Twenty magnets have to be carried round inside a stator, on a short shaft, with a bearing's boss reaching into the rotor from behind. Heights run from the shaft collar's face toward the front.
- Shaft: 13 mm seat, collar 15.5 across; key 3 x 3 x 6, standing 1.2 mm out of the shaft.
- Spacer ring, 18 mm outside: rests on this part at 7.5.
- Magnets: 6.2 wide, 2 thick, 12.6 long, flat underneath; they lie from -7.8 to 4.8 with their crowns on 45 mm, evenly pitched, on 0.03 mm of adhesive. Their flux returns through this part.
- Rear bearing's boss: 27 mm across, up to -2.3.
- Stator bore: 46 mm.
- 1.15 N m peak at up to 1,530 rpm.
- 1,200 needed a year.

Because the flux returns through it, the hub must be soft magnetic steel; 11SMnPb30 is that and machines quickly. It is turned, its flats are milled, and the keyway is broached.

- The shape is a cup: a 37 mm bore clears the 27 mm boss by 5 mm a side, and a 2 mm web joins the rim to the hub.
- Twenty flats, 40.94 mm across, put the crowns on 45 mm. Each flat is 6.48 mm wide, so it sets the magnet's pitch within 0.14 mm a side.
- The rim is 1.97 mm thick under the flats. Half a magnet's flux at about 1 T makes 3.1 / 1.97 = 1.6 T there.
- A 43 mm lip at the rear stops the magnets level with the stator.
- Six 6 mm holes take about 3 g out of the web.
- The keyway leaves about 1 mm of hub wall. The key pushes with only 1.15 / 0.0065 = 177 N.

CAD program (build123d, mm):

```python
"""Rotor hub."""

from build123d import *

EDGE = 0.3  # broken edges
COVER_H = 7.5
PLATE_H = 6.5
KEY_W = 3
KEY_HUB = 1.4
STATOR_BORE = 46
SHEET_T = 0.35
SHEETS = 36
STACK = SHEETS * SHEET_T
POLES = 20
MAGNET_T = 2
AIR_GAP = 0.5
BOND = 0.03
MAGNET_OD = STATOR_BORE - 2 * AIR_GAP
RIM_AF, RIM_ID, RIM_LIP_D, RIM_LIP_T = MAGNET_OD - 2 * (MAGNET_T + BOND), 37, 43, 0.8  # the rim has a flat for each magnet
HUB_D, HUB_BORE, HUB_L, WEB_T, WEB_HOLES, WEB_HOLE_D = 18, 13, 7.5, 2, 6, 6
WEB_HOLE_PCD = (HUB_D + RIM_ID) / 2
SPACER_T = 1
STATOR_DEPTH = 19.3
CEILING = 23
BOSS_FILLET = 1
Z_PLATE = COVER_H
Z_HOUSING = Z_PLATE + PLATE_H
Z_STACK = Z_HOUSING + STATOR_DEPTH - STACK
Z_FRONT = Z_HOUSING + CEILING
Z_HUB = Z_FRONT - SPACER_T - HUB_L
RIM_FOOT, RIM_TOP = Z_STACK - Z_HUB, Z_STACK + STACK - Z_HUB  # the magnets stand level with the stack


def section(*corners):
    """Half section of a round piece, from diameters and heights."""
    with BuildSketch(Plane.XZ) as half:
        Polygon(*[(d / 2, z) for d, z in corners], align=None)
    return half.sketch


def rims(piece, *corners):
    """The round edges at these diameters and heights."""
    circles = piece.edges().filter_by(GeomType.CIRCLE)
    return [e for e in circles if any(abs(2 * e.radius - d) < 1e-4 and (e.arc_center - Vector(0, 0, z)).length < 1e-4 for d, z in corners)]


foot = RIM_FOOT - RIM_LIP_T
with BuildPart() as hub:
    revolve(section((HUB_BORE, 0), (RIM_ID, 0), (RIM_ID, foot), (RIM_LIP_D, foot), (RIM_LIP_D, RIM_TOP),
                    (RIM_ID, RIM_TOP), (RIM_ID, WEB_T), (HUB_D, WEB_T), (HUB_D, HUB_L), (HUB_BORE, HUB_L)), Axis.Z)
    with BuildSketch(Plane.XY.offset(RIM_FOOT)):  # the flats set the magnets' pitch
        Circle(RIM_LIP_D)
        RegularPolygon(RIM_AF / 2, POLES, major_radius=False, rotation=180 / POLES, mode=Mode.SUBTRACT)
    extrude(amount=STACK, mode=Mode.SUBTRACT)
    chamfer(rims(hub, (HUB_BORE, 0), (RIM_ID, foot), (HUB_D, HUB_L)), EDGE)
    fillet(rims(hub, (HUB_D, WEB_T), (RIM_ID, WEB_T)), BOSS_FILLET)
    with PolarLocations(WEB_HOLE_PCD / 2, WEB_HOLES, 180 / WEB_HOLES):
        Hole(WEB_HOLE_D / 2)
    Box(HUB_BORE / 2 + KEY_HUB, KEY_W, HUB_L, align=(Align.MIN, Align.CENTER, Align.MIN), mode=Mode.SUBTRACT)

result = hub.part
```
